This inner frame joins the head of a bedside lamp to its core and carries the boards; heights are from the table, y to the rear. It sits on a core 43.4 mm across at 64 mm (screws on a 20 mm square, 3 mm peg at (0, -14), central cable exit), fills the gap between a body rim 90.8 by 80.8 mm at 53.6 mm and a hood 95.3 by 85.3 mm inside, 1.3 mm deeper over the middle 56 mm of its front, whose arched hem rises from 44 to 53.5 mm at the sides, and takes the hood's 5.1 mm bosses at (±38, ±25), screwed from below, with up to 21 N on one of them. Boards: a light ring under 54 mm (screws at 30.8 mm radius, 120 degrees apart); one at 74 mm (57 by 42 mm pattern, centred at y = -3); one at 101.7 mm (screws at (±35, 9), notched ends); and an upright display, back at y = -38, screws at 63 and 79 mm. Two leads rise through the floor with their plugs on, up to 9 by 3.1 mm: the power lead at (0, 25.2) and the light ring's at (-30.8, 0).

Everything here grows from one 2.3 mm floor at 54 mm, so a single PC-ABS injection moulding does it, with one slide for the display's forward-facing bosses. PC-ABS is tough and fills long posts.

A 2 mm hat fits over the core. The hood stands on four pillars, 9.8 mm across, bored from below to no less than 5.7 mm, so a screwdriver with a 5 mm shank goes up inside. The front seats are at 99 mm and the rear ones at 95 mm, which shows up a reversed hood. A pillar takes up to 21 N, 21 mm outside the hat; on a 20 mm strip of floor that is 6 × 21 × 21 / (20 × 2.3²) = 25 MPa.

The skirt follows the hem and shows 1 mm below it. Hollow posts carry the boards at 74 and 101.7 mm; two posts have pegs in place of screws, and fins locate the top board's ends. The display has a ribbed stand, and ledges under its corners. Two windows pass leads.

The model, in CadQuery:

```python
"""Frame."""

import math
import cadquery as cq

SHELL = 2.3  # main walls: hood, diffuser, the speaker's chamber and the frame's floor
WALL = 2  # other walls
RIB = 1.2
DRAFT = 1
LEAST_DRAFT = 0.5
BORE_DRAFT = 0.6
PLAY = 0.2  # a side, between mouldings
FIT = 2 * PLAY  # on a diameter
LEAD_IN = 0.4
BLEND = 0.6  # inside corners
HOOD_W = 100
HOOD_D = 90
HOOD_CORNER = 21
TOP_Z = 110
HEM_FRONT_Z = 44
HEM_SIDE_Z = 53.5
HEM_R = ((HOOD_W / 2) ** 2 + (HEM_SIDE_Z - HEM_FRONT_Z) ** 2) / (2 * (HEM_SIDE_Z - HEM_FRONT_Z))
CROWN_Z = TOP_Z - SHELL
FACE_WALL = 1  # the skin that the eyes shine through
FACE_W = 56.4
FACE_BLEND = 3
HOOD_SCREWS = (76, 50)
HOOD_BOSS = 5.3
HOOD_SEATS_Z = (99, 95)  # the front bosses end higher than the rear ones, so that the hood seats one way only
EYE_Z = 71
BODY_W = 90
BODY_D = 80
BODY_CORNER = 16
BODY_Z = 10
MOUTH_Z, CORE_TOP_Z = 17, 64
SPEAKER_SEAT = 40.4
CORE_R = SPEAKER_SEAT / 2 + SHELL
CORE_SCREWS = 20  # square pattern
CORE_PEG, CORE_PEG_Y = 3, -14  # clocks the frame
GROMMET_D = 11
LIP = 1  # its skirt shows this far under the hem
FRAME_Z = 54  # underside of the floor
DECK_Z = FRAME_Z + SHELL
FRAME_PLAY = 0.25  # in the hood
PILLAR_D, PILLAR_BORE, PILLAR_SOCKET = 9.8, 6.6, 1.5  # under the hood's bosses; the bore passes a PH1 driver with a 5 mm shank
WINDOW = (10, 5.4)  # passes a plug
POST_D, POST_BORE, POST_HEAD = 6.2, 3.6, 7  # under the main board
TOWER_X, TOWER_Y, TOWER_D, TOWER_BORE, FIN_X = 35, 9, 7.6, 4.6, 40.4  # under the top board
STAND_W, STAND_GAP, STAND_TOP_Z, GUSSET = 14, 4, 83, 4.5  # behind the display
LEDGE_X, LEDGE_H, LEDGE_BACK = 30, 5, 3  # under the display's corners
THIN_BOARD = 1
BOARD_HOLE = 2.2
LIGHT_SCREW_R, LIGHT_SCREW_ANGLES, LIGHT_WIRES_X = 30.8, (0, 120, 240), -30.8
DISPLAY_H = 28
DISPLAY_Y = -39
DISPLAY_SCREWS = [(0, -8), (0, 8)]
MAIN_T = 1.6
MAIN_Y = -3
MAIN_Z = 74
MAIN_SCREWS = (57, 42)  # pattern
TOP_BOARD_W = 80
TOP_T = 1.6
TOP_BOARD_Z = CROWN_Z - 6
FIN_NOTCH = 1.4
SCREW_L = 8
PILOT = 1.65
CLEAR = 2.3
BOSS = 5


def slope(degrees):
    return math.tan(math.radians(degrees))


def corners(width, depth, y=0):
    return [(sx * width / 2, y + sy * depth / 2) for sy in (-1, 1) for sx in (-1, 1)]


def around(radius, angles):
    return [(radius * math.cos(math.radians(a)), radius * math.sin(math.radians(a))) for a in angles]


def hood_inset(z):
    """How far the hood's draft has drawn its wall in at this height."""
    return (z - HEM_SIDE_Z) * slope(DRAFT)


def side_x(z):
    """The inside of the hood's side wall."""
    return HOOD_W / 2 - SHELL - hood_inset(z)


CORE_SPOTS = corners(CORE_SCREWS, CORE_SCREWS)
LIGHT_SPOTS = around(LIGHT_SCREW_R, LIGHT_SCREW_ANGLES)
HOOD_SPOTS = corners(*HOOD_SCREWS)
HOOD_SEATS = list(zip((HOOD_SPOTS[:2], HOOD_SPOTS[2:]), HOOD_SEATS_Z))
MAIN_SPOTS = corners(*MAIN_SCREWS, MAIN_Y)
MAIN_SCREWED, MAIN_PEGGED = MAIN_SPOTS[1:3], MAIN_SPOTS[::3]
TOWER_SPOTS = [(-TOWER_X, TOWER_Y), (TOWER_X, TOWER_Y)]
STAND_Y = DISPLAY_Y + THIN_BOARD + STAND_GAP
FRAME_X = side_x(DECK_Z) - FRAME_PLAY


def tub(width, depth, corner, rim_z, end_z, draft):
    """A drafted block with round corners that narrows from its rim to its end."""
    rim = cq.Plane((0, 0, rim_z), (1, 0, 0), (0, 0, -1 if end_z < rim_z else 1))
    outline = cq.Sketch().rect(width, depth).vertices().fillet(corner)
    return cq.Workplane(rim).placeSketch(outline).extrude(abs(end_z - rim_z), taper=draft)


def turned(profile, spots, plane):
    """Bodies of revolution from (radius, z) corners, one at each spot."""
    body = cq.Workplane("XZ").polyline(profile).close().revolve().val()
    return cq.Workplane(plane).pushPoints(spots).eachpoint(lambda spot: body.moved(spot), True)


def pins(spots, d, root_z, tip_z, draft=DRAFT, lead=0, plane="XY"):
    """Drafted bosses, d across at the root. lead chamfers the tip."""
    root, tip = d / 2, d / 2 - (tip_z - root_z) * slope(draft)
    end = [(tip, tip_z - lead), (tip - lead, tip_z)] if lead else [(tip, tip_z)]
    return turned([(0, root_z), (root, root_z), *end, (0, tip_z)], spots, plane)


def bores(spots, d, mouth_z, floor_z, draft=DRAFT, lead=0, plane="XY"):
    """Drafted cored holes, d across at the mouth, which lead chamfers."""
    root, tip = d / 2, d / 2 - abs(floor_z - mouth_z) * slope(draft)
    way = math.copysign(1, floor_z - mouth_z)
    mouth = [(root + lead, mouth_z), (root, mouth_z + way * lead)] if lead else [(root, mouth_z)]
    return turned([(0, mouth_z), *mouth, (tip, floor_z), (0, floor_z)], spots, plane)


def pilots(spots, mouth_z, floor_z, plane="XY"):
    return bores(spots, PILOT, mouth_z, floor_z, BORE_DRAFT, LEAD_IN, plane)


def blended(body, spots, z):
    """Rounds the bosses' roots or the holes' floors that lie at this height."""
    centres = [cq.Vector(x, y, z) for x, y in spots]
    return (
        body.edges("%CIRCLE")
        .filter(lambda e: any((e.Center() - c).Length < 0.001 for c in centres))
        .fillet(BLEND)
    )


def blade(profile, thickness, draft=LEAST_DRAFT):
    """A rib in the XZ plane from (x, z) corners, this thick at its lowest point and thinning upward."""
    low, high = min(z for _, z in profile), max(z for _, z in profile)
    half, thin = thickness / 2, thickness / 2 - (high - low) * slope(draft)
    wedge = (
        cq.Workplane("YZ")
        .polyline([(-half, low), (half, low), (thin, high), (-thin, high)])
        .close()
        .extrude(HOOD_W, both=True)
    )
    return cq.Workplane("XZ").polyline(profile).close().extrude(max(half, thin) + 1, both=True).intersect(wedge)


skirt_z, hat_z = HEM_FRONT_Z - LIP - 1, CORE_TOP_Z + WALL
less = HOOD_W / 2 - FRAME_X
front = -HOOD_D / 2 + less

# Floor and skirt; the skirt fills the gap between hood and body
frame = tub(HOOD_W - 2 * less, HOOD_D - 2 * less, HOOD_CORNER - less, DECK_Z, skirt_z, DRAFT)
sections = []
for z in (skirt_z, DECK_Z):  # it follows the hood's thin face
    y, back = front - (SHELL - FACE_WALL) + (DECK_Z - z) * slope(DRAFT), 2 * (SHELL - FACE_WALL)
    sections.append(
        cq.Wire.makePolygon(
            [
                cq.Vector(-FACE_W / 2, y, z),
                cq.Vector(FACE_W / 2, y, z),
                cq.Vector(FACE_W / 2 + 2 * FACE_BLEND, y + back, z),
                cq.Vector(-FACE_W / 2 - 2 * FACE_BLEND, y + back, z),
            ],
            close=True,
        )
    )
frame = frame.union(cq.Workplane(obj=cq.Solid.makeLoft(sections, True)))
more = PLAY + (2 * FRAME_Z - BODY_Z - skirt_z) * slope(LEAST_DRAFT)
body = tub(BODY_W + 2 * more, BODY_D + 2 * more, BODY_CORNER + more, skirt_z, FRAME_Z, LEAST_DRAFT)
frame = frame.cut(body.faces(">Z").edges().fillet(BLEND))
# All that lies above the hem's arc
above_hem = cq.Workplane("XZ", origin=(0, 0, HEM_FRONT_Z - LIP + HEM_R)).circle(HEM_R).extrude(HOOD_D, both=True)
frame = frame.intersect(above_hem)

# Hollow pillars, up which the hood's screws are driven, with sockets for its bosses
for spots, seat_z in HOOD_SEATS:
    frame = frame.union(pins(spots, PILLAR_D, DECK_Z, seat_z + PILLAR_SOCKET, BORE_DRAFT))
    frame = (
        blended(frame, spots, DECK_Z)
        .cut(bores(spots, HOOD_BOSS + PLAY, seat_z + PILLAR_SOCKET, seat_z, lead=2 * LEAD_IN))
        .cut(bores(spots, PILLAR_BORE, FRAME_Z, seat_z - WALL, BORE_DRAFT, LEAD_IN))
        .cut(bores(spots, CLEAR, seat_z - WALL, seat_z, 0, LEAD_IN / 2))
    )

# The hat that sits on the core
hat = 2 * (CORE_R - (FRAME_Z - MOUTH_Z) * slope(DRAFT) + PLAY)
frame = frame.union(pins([(0, 0)], hat + 2 * WALL, DECK_Z, hat_z, lead=1))
frame = blended(frame, [(0, 0)], DECK_Z)
frame = frame.cut(bores([(0, 0)], hat, FRAME_Z, CORE_TOP_Z, lead=LEAD_IN))
frame = (
    blended(frame, [(0, 0)], CORE_TOP_Z)
    .cut(bores(CORE_SPOTS, CLEAR, CORE_TOP_Z, hat_z, 0))
    .cut(bores([(0, CORE_PEG_Y)], CORE_PEG + FIT, CORE_TOP_Z, hat_z, 0, LEAD_IN))
    .cut(bores([(0, 0)], GROMMET_D + 1, CORE_TOP_Z, hat_z))
)

# Windows for the power lead and the light ring's lead
windows = (
    cq.Workplane("XY", origin=(0, 0, FRAME_Z))
    .moveTo(0, hat / 2 + WALL + PLAY + WINDOW[1] / 2)
    .rect(WINDOW[0], WINDOW[1])
    .moveTo(LIGHT_WIRES_X, 0)
    .rect(WINDOW[1], WINDOW[0])
    .extrude(SHELL + BLEND)
    .edges("|Z")
    .fillet(1)
)
frame = frame.cut(windows)

# Bosses for the light ring
frame = frame.union(pins(LIGHT_SPOTS, BOSS, DECK_Z, FRAME_Z + SCREW_L + 1))
frame = blended(frame, LIGHT_SPOTS, DECK_Z).cut(pilots(LIGHT_SPOTS, FRAME_Z, FRAME_Z + SCREW_L - PLAY))

# Hollow posts for the main board, two of them with pegs, and towers for the top board, whose fins locate it
frame = blended(frame.union(pins(MAIN_SPOTS, POST_D, DECK_Z, MAIN_Z)), MAIN_SPOTS, DECK_Z)
frame = blended(frame.union(pins(TOWER_SPOTS, TOWER_D, DECK_Z, TOP_BOARD_Z)), TOWER_SPOTS, DECK_Z)
fin_z, fin_in = TOP_BOARD_Z + TOP_T, TOP_BOARD_W / 2 - FIN_NOTCH + PLAY
fin = blade(
    [
        (TOWER_X, DECK_Z),
        (FIN_X + GUSSET / 2, DECK_Z),
        (FIN_X - LEAD_IN, fin_z),
        (fin_in, fin_z),
        (fin_in, TOP_BOARD_Z),
        (TOWER_X, TOP_BOARD_Z),
    ],
    RIB + (fin_z - DECK_Z) * slope(LEAST_DRAFT) * 1.5,
)
for turn in (0, 180):
    frame = frame.union(fin.rotate((0, 0, 0), (0, 0, 1), turn).translate((0, TOWER_Y, 0)))
for spots, bore, top_z in ((MAIN_SCREWED, POST_BORE, MAIN_Z), (TOWER_SPOTS, TOWER_BORE, TOP_BOARD_Z)):
    frame = frame.cut(bores(spots, bore, FRAME_Z, top_z - POST_HEAD)).cut(pilots(spots, top_z, top_z - POST_HEAD))
frame = frame.cut(bores(MAIN_PEGGED, POST_BORE, FRAME_Z, MAIN_Z - WALL))
frame = frame.union(pins(MAIN_PEGGED, BOARD_HOLE - PLAY, MAIN_Z, MAIN_Z + MAIN_T + 1, lead=LEAD_IN))

# The display's stand, its gussets, and ledges under the board's corners
stand = blade(
    [(STAND_Y, DECK_Z), (STAND_Y + WALL, DECK_Z), (STAND_Y + WALL - 0.3, STAND_TOP_Z), (STAND_Y, STAND_TOP_Z)],
    STAND_W,
)
gusset = blade(
    [(STAND_Y + 1, DECK_Z), (STAND_Y + WALL + GUSSET, DECK_Z), (STAND_Y + 1, STAND_TOP_Z - WALL)],
    RIB + 0.3,
)
back, seat_z = DISPLAY_Y + THIN_BOARD, EYE_Z - DISPLAY_H / 2 - LEAD_IN
ledge = blade(
    [
        (DISPLAY_Y, DECK_Z),
        (back + LEDGE_BACK, DECK_Z),
        (back + 1.2, DECK_Z + LEDGE_H),
        (back + 0.1, DECK_Z + LEDGE_H),
        (back, seat_z),
        (DISPLAY_Y, seat_z),
    ],
    RIB,
)
for rib, places in ((stand, [0]), (gusset, [-STAND_W / 3, STAND_W / 3]), (ledge, [-LEDGE_X, LEDGE_X])):
    for x in places:
        frame = frame.union(rib.rotate((0, 0, 0), (0, 0, 1), 90).translate((x, 0, 0)))

# Upright, facing the front, with its origin between the eyes
display_plane = cq.Plane((0, STAND_Y, EYE_Z), (1, 0, 0), (0, -1, 0))
frame = frame.union(pins(DISPLAY_SCREWS, BOSS, 0, STAND_GAP, plane=display_plane))
frame = frame.cut(pilots(DISPLAY_SCREWS, STAND_GAP, -WALL, display_plane))

result = frame
```
